This is the hard core of a prosthetic fingertip, the same for four fingers.

Datum: middle joint's axis along Y, X to the tip, Z to the finger's back.
- Joint: 2 mm pin, fixed in a fork 8.8 mm wide inside. The fork is open to 7.7 mm behind the axis, and its cheeks end within 6.8 mm of it. The tip bends from 0 to 100°.
- A steel rod 1.5 mm thick, in the plane Y 0, pulls on a 2 x 7.5 mm pin at X 3.34, Z -3.98: 215 N in a grip, 690 N in an overload. Its eye is 4.2 mm across and has a slot that lets the pin slide 3 mm, so that a knock can fold the tip.
- A tension spring 4.4 mm across hooks onto a 1.5 x 7.5 mm pin at X -3.85, Z 2.7.
- A rubber pad covers the palm side. Its flat back starts at X 10.5, Z -3.2 and drops 8° toward the tip. It has a boss 5.4 mm across and 0.8 mm high, 3.2 mm along, with an M1.6 screw.
- The pad is pressed with 16 N, or 52 N in an overload, at X 28.
- The tip should end within 40 mm of the joint.
- Pins must be replaceable. 800 a year.

Slits, lugs and stepped holes crowd round the joint, and the outside is a free shape. Sintered PA12 gives all of it in one piece without a mould.

The tongue is 8.3 mm wide, 0.25 mm a side less than its fork. A slit of 2.1 mm in its middle lets the rod pull in the tongue's middle plane, so the tip isn't twisted. Two lugs, 4.8 mm apart, take the spring between them.

Toward the tip, the slit clears 5.4 mm round the rod's pin. In a knock the pin slides 3 mm, and the rod's eye then reaches 3 + 2.1 = 5.1 mm past it. In a slit that ended at X 7, the eye would meet the end after 23° of folding on a straight finger, where the slot allows 40°. The slit ends at X 8.8, which leaves 1.3 mm of nylon before the pad.

The small pins go in from one side and stop at a shoulder. A 1 mm hole behind each lets the clinic push it out. The rod's pin has 3.1 mm of nylon on one side of the slit and 2.3 mm on the other, with their middles 2.6 and 2.2 mm from the rod. The short side takes more: 215 x 2.6 / 4.8 = 116 N, and 116 / (2 x 2.3) = 25 MPa in a grip. An overload makes that 81 MPa, well above the 48 MPa or so that sintered PA12 bears in tension. It may widen the hole or tear the 1.2 mm of nylon under it, and is to be tested.

The body tapers from 13.4 to 11.2 mm in width and ends at 35.5 mm. The pad lies on a flat, its boss in a 5.6 mm recess over the hole for a threaded insert.

The part in build123d (millimetres):

```python
"""Outer segment."""

import math
from functools import cache
from build123d import *

ACROSS = Rot(-90, 0, 0)
CUT = Mode.SUBTRACT
JOINT_GAP = 4.4
TONGUE_HALF = 4.15
TONGUE_R = 6.5
LUG_GAP = 2.4
JOINT_PIN_D = 2
SMALL_PIN_L = 7.5
PIN_PLAY = 0.1
PIN_ACCESS = 0.35
PIN_HOLE_D = 1.45
ROD_HOLE_D = 1.95
KNOCK_OUT_D = 1
SIZING = 0.03  # holes for pins are sintered that much small, and then sized in a jig
ROD_CRANK = (5.2, -50)
ROD_EYE_R = 2.1
ROD_GAP = 1.05
SPRING_CRANK = (4.7, 145)
OUTER_ROWS = [(4, -6.7, 6.7, -5.4, 6.7, 4.5), (12, -6.6, 6.6, -5.9, 6.4, (4.5, 3.2)), (20, -6.4, 6.4, -7.2, 5, (4.5, 2.8)),
              (28, -6.1, 6.1, -9, 2.4, (4, 2.6)), (35.5, -5.6, 5.6, -9.8, -1.2, (3.2, 2.5))]
FINGERTIP_ROUND, SEAM_W = 4, 0.5
SHOULDER_LINE = ((4.8, 9), (9.6, -9))  # where the outer segment clears the cheeks
PAD_START, PAD_SLOPE, PAD_SCREW_X, PAD_BOSS = (10.5, -3.2), 8, 3.2, (5.4, 0.8)  # the screw sits on a sunk boss, its head 0.8 under the rubber
NAIL = ((31, 0, 0.45), 24, 10, 8.6)  # middle, slope, length, width


def polar(radius, angle):
    return radius * math.cos(math.radians(angle)), radius * math.sin(math.radians(angle))


def block(x0, x1, y0, y1, z0, z1):
    return Solid.make_box(abs(x1 - x0), abs(y1 - y0), abs(z1 - z0), Plane((min(x0, x1), min(y0, y1), min(z0, z1))))


def rod(d, start, end):
    way = Vector(end) - Vector(start)
    return Solid.make_cylinder(d / 2, way.length, Plane(start, z_dir=way))


def turned(profile):
    with BuildPart() as part:
        with BuildSketch(Plane.XZ):
            Polygon(*profile, align=None)
        revolve(axis=Axis.Z)
    return part.part


def full(row):
    n = row[5] if isinstance(row[5], tuple) else (row[5], row[5])
    return (*row[:5], *n, row[6] if len(row) > 6 else (row[3] + row[4]) / 2)


def section(x, y0, y1, z0, z1, above, below, mid, flutes=None):
    """The outline across X: fullness 2 is an ellipse, 6 nearly a rectangle."""
    points, count = [], 64 if flutes else 32
    depth = flutes[2] * max(x - flutes[0], 0) / (flutes[1] - flutes[0]) if flutes else 0
    for k in range(count):
        c, s = polar(1, 360 * k / count - 90)
        n, high = (above, z1 - mid) if s > 0 else (below, mid - z0)
        reach = (abs(c) ** n + abs(s) ** n) ** (-1 / n)
        dip = depth * math.cos(math.tau * c * reach) ** 2 if s > 0 and abs(c * reach) < 0.75 else 0
        points.append(Vector(x, (y0 + y1) / 2 + (y1 - y0) / 2 * c * reach, mid + high * s * reach - dip))
    return Wire([Edge.make_spline(points, periodic=True, parameters=list(range(count + 1)))])


def rounded(row, depth, barrel):
    """Rows that close an end over depth, as a dome or as a barrel about Y."""
    x, y0, y1, z0, z1, above, below, mid = row
    y, rows = (y0 + y1) / 2, []
    for f in (0.15, 0.3, 0.45, 0.6, 0.72, 0.83, 0.92, 0.98, 1):
        wide = 1 - 0.12 * (1 - f) ** 2 if barrel else f
        rows.append((x + depth * (1 - math.sqrt(1 - f * f)), y + (y0 - y) * wide, y + (y1 - y) * wide, mid + (z0 - mid) * f, mid + (z1 - mid) * f, above, below, mid))
    return rows


def even(rows, count):
    """Rows at even steps, on curves that pass through the given ones and never overshoot them."""
    steps = [math.hypot(b[0] - a[0], max(abs(v - u) for u, v in zip(a[1:5], b[1:5]))) for a, b in zip(rows, rows[1:])]
    rates = [[(v - u) / h for u, v in zip(a, b)] for a, b, h in zip(rows, rows[1:], steps)]
    slopes = [rates[0], *([2 * p * q / (p + q) if p * q > 0 else 0 for p, q in zip(a, b)] for a, b in zip(rates, rates[1:])), rates[-1]]
    out = []
    for i in range(count):
        s, k = i * sum(steps) / (count - 1), 0
        while k < len(steps) - 1 and s > steps[k]:
            s, k = s - steps[k], k + 1
        t, h = s / steps[k], steps[k]
        out.append([(1 + 2 * t) * (1 - t) ** 2 * a + t * (1 - t) ** 2 * h * p + t * t * (3 - 2 * t) * b + t * t * (t - 1) * h * q
                    for a, b, p, q in zip(rows[k], rows[k + 1], slopes[k], slopes[k + 1])])
    return out


def body(rows, wall=0, start=0, end=0, barrel=False, past=0, count=20, flutes=None):
    """A smooth solid along X, wall inside the rows. start and end round it off over that depth; a square end runs on by past."""
    rows = [full(r) for r in rows]
    near = [(rows[max(k - 1, 0)], rows[min(k + 1, len(rows) - 1)]) for k in range(len(rows))]
    rows = [(r[0], *(r[i] + wall * math.hypot(1, (b[i] - a[i]) / (b[0] - a[0])) * (1 if i % 2 else -1) for i in range(1, 5)), *r[5:]) for r, (a, b) in zip(rows, near)]
    for way, depth in ((1, start), (-1, end)):
        first, *rest = rows[::way]
        first = (first[0] + way * (wall if depth else -past), *first[1:])
        rows = ((rounded(first, way * (depth - wall), barrel) if depth else [first]) + rest)[::way]
    return Solid.make_loft([section(*r, flutes) for r in even(rows, count)])


def at_side(point, y=0):
    return Pos(point[0], y, point[1])


PAD = at_side(PAD_START) * Rot(0, PAD_SLOPE, 0)


def pin_hole(floor, d=PIN_HOLE_D):
    """The stepped hole of a small pin that goes in along +Y as far as floor."""
    r, way_in, mouth = (d - SIZING) / 2, (d + PIN_ACCESS) / 2, floor - SMALL_PIN_L
    return ACROSS * turned([(0, -10), (way_in, -10), (way_in, mouth), (r, mouth + 0.2), (r, floor), (KNOCK_OUT_D / 2, floor), (KNOCK_OUT_D / 2, 10), (0, 10)])


@cache
def fingertip():
    return body(OUTER_ROWS, end=FINGERTIP_ROUND, count=24)


def pad_room():
    return PAD * block(0, 40, -10, 10, -10, 0)


with BuildPart() as segment:
    add(fingertip())
    with BuildSketch(Plane.XZ):
        Polygon(*SHOULDER_LINE[::-1], (0, 9), (0, -9), align=None)
    extrude(amount=10, both=True, mode=CUT)
    add(pad_room(), mode=CUT)
    with BuildSketch(Pos(NAIL[0]) * Rot(0, NAIL[1], 0)):
        RectangleRounded(NAIL[2], NAIL[3], 3)
    extrude(amount=3, mode=CUT)
    with BuildSketch(Plane.XZ):  # the tongue
        Circle(TONGUE_R)
        Polygon((0, -4.5), (9.5, -4.5), (9.5, 5.8), (0, 6.3), align=None)
        with Locations(polar(*ROD_CRANK)):
            Circle(ROD_EYE_R + 0.1)
    extrude(amount=TONGUE_HALF, both=True)
    with BuildSketch(Plane.XZ):  # room for the spring between its lugs
        Polygon((-10, -10), (1.6, -10), (-0.4, 0), (-0.4, 3), (0, 5), (0, 10), (-10, 10), align=None)
    extrude(amount=LUG_GAP, both=True, mode=CUT)
    with BuildSketch(Plane.XZ):  # slit for the rod, which pulls in the tongue's middle plane
        # toward the tip it clears 5.4 round the rod's pin, for the rod's eye in a knock
        Polygon((-10, -10), (8.8, -10), (8.8, -1.7), (5.6, 1.45), (2.3, 1.45), (0, -0.5), (-10, -0.5), align=None)
    extrude(amount=ROD_GAP, both=True, mode=CUT)
    with BuildSketch(Plane.XZ):
        Circle((JOINT_PIN_D + PIN_PLAY - SIZING) / 2)
    extrude(amount=JOINT_GAP, both=True, mode=CUT)
    for crank, d in ((ROD_CRANK, ROD_HOLE_D), (SPRING_CRANK, PIN_HOLE_D)):
        add(at_side(polar(*crank)) * pin_hole(SMALL_PIN_L - TONGUE_HALF, d), mode=CUT)
    with BuildSketch(Plane.XZ):  # seam down the back of the tongue
        Polygon((-1, 6.1), (5.2, 5.6), (5.2, 7), (-1, 7), align=None)
    extrude(amount=SEAM_W / 2, both=True, mode=CUT)
    add(PAD * rod(PAD_BOSS[0] + 0.2, (PAD_SCREW_X, 0, 0), (PAD_SCREW_X, 0, PAD_BOSS[1])), mode=CUT)
    add(PAD * rod(2.6, (PAD_SCREW_X, 0, 0), (PAD_SCREW_X, 0, 5)), mode=CUT)

result = segment.part
```
